An M12 bolt is clamped in a 13.2 mm wide slot of a 10 mm steel lever and carries the ball of a rod end. This part sits on the bolt between lever and ball and holds the ball's near face 8 mm from the lever. The ball is 16 mm wide; the rod end's housing around it is 12 mm wide and 32 mm across, and needs some freedom to tilt. An air cylinder pushes on the ball with up to 628 N, square to the bolt. Yearly need: 300.

The cylinder's force acts 16 mm from the lever's face, so it tips the joint with 628 x 0.016 = 10 N m. The part needs a broad foot that also bridges the slot. At 26 mm diameter, less its chamfer, it rests on 6 mm of lever on each side of the 13.2 mm opening.

A larger diameter would take away tilt. The ball stands 2 mm proud of its housing, and with a 26 mm face the rod end can lean almost 9 degrees before it touches.

The 12.2 mm bore slides over the bolt, and the length is the 8 mm asked for. Both ends are faced square, with small chamfers outside. It is turned from free-cutting steel bar, because the bolt's clamping force passes through it.

The model, in build123d:

```python
"""Pin spacer."""

import math
from build123d import *

ROCKER_Y = 96
ROCKER_T = 10
CYLINDER_Y = 122
EYE_W = 16


def revolved(profile, mode=Mode.ADD):
    """Turns (radius, z) points about z; a third number rounds that corner."""
    with BuildSketch(Plane.XZ) as section:
        Polygon(*[p[:2] for p in profile], align=None)
        for r, z, radius in [p for p in profile if len(p) > 2]:
            fillet(corners(section, [(r, z)]), radius)
    revolve(section.sketch, Axis.Z, mode=mode)


def corners(sketch, spots):
    return [v for v in sketch.vertices() if any(math.hypot(v.X - x, v.Y - y) < 0.01 for x, y in spots)]


def sleeve_profile(bore, outside, length, edge=0.4):
    a, b = bore / 2, outside / 2
    return [(a, 0), (b - edge, 0), (b, edge), (b, length - edge), (b - edge, length), (a, length)]


PIN_SPACER = sleeve_profile(12.2, 26, CYLINDER_Y - EYE_W / 2 - ROCKER_Y - ROCKER_T)
profile = PIN_SPACER

with BuildPart() as piece:
    revolved(profile)

result = piece.part
```
